Design the walkway on the roof of a 1:24 model tram. It also forms the base for the trolley pole's mounting. Positions are along the car from the pole's turning axis, all on the centreline.

- Four cross supports, 35 mm wide and 2 mm thick, are at 20 and 85 mm on either side. Each has a tab 12 mm wide that rises 2 mm above its shoulders.
- The trolley mounting covers 14 × 18 mm. It has two pins of 2 mm diameter and 2 mm length, at 6 mm on either side.
- An M3 screw in the mounting may come 0.3 mm out of its underside, on the axis.
- The roof's crown is 1.5 mm below the supports' shoulders, and the walkway should not touch it.
- A hand may press anywhere between the supports with 30 N.
- 1,000 a year, painted, for dry use.

The walkway is a flat board with located holes: 2 mm plywood, laser-cut. At that thickness the supports' tabs and the mounting's pins end flush with its faces.

It is 35 mm wide, as the supports are, and 190 mm long, so it runs 10 mm past the middle of the end supports. Four slots of 12.2 × 2.2 mm take the tabs. The pins get 2.3 mm holes, and a 4.3 mm hole on the axis leaves room for the tip of the screw, which would otherwise lift the mounting.

The longest clear span is 63 mm. With 30 N in its middle the board sees 30 × 63 / 4 / 23.3 = 20 MPa, which plywood carries if its face grain runs lengthwise. It bends about 0.8 mm at a stiffness of 8,000 MPa, so it stays clear of the roof 1.5 mm below.

The model, in CadQuery:

```python
"""Plank."""

import cadquery as cq

PLY = 2
TAB_PLAY = 0.2
CUT_PLAY = 0.3
STUD_SCREW = 3
TAB = 6
PLANK_W = 35
PLANK_L = 190
SADDLE_Y = (-85, -20, 20, 85)
BASE_PINS = 6

result = (
    cq.Workplane("XY")
    .box(PLANK_W, PLANK_L, PLY)
    .pushPoints([(0, -BASE_PINS), (0, BASE_PINS)])
    .circle((PLY + CUT_PLAY) / 2)
    .cutThruAll()
    .pushPoints([(0, 0)])
    .circle((STUD_SCREW + 1 + CUT_PLAY) / 2)  # room for the swivel screw's tip
    .cutThruAll()
    .pushPoints([(0, y) for y in SADDLE_Y])
    .rect(2 * TAB + TAB_PLAY, PLY + TAB_PLAY)
    .cutThruAll()
)
```
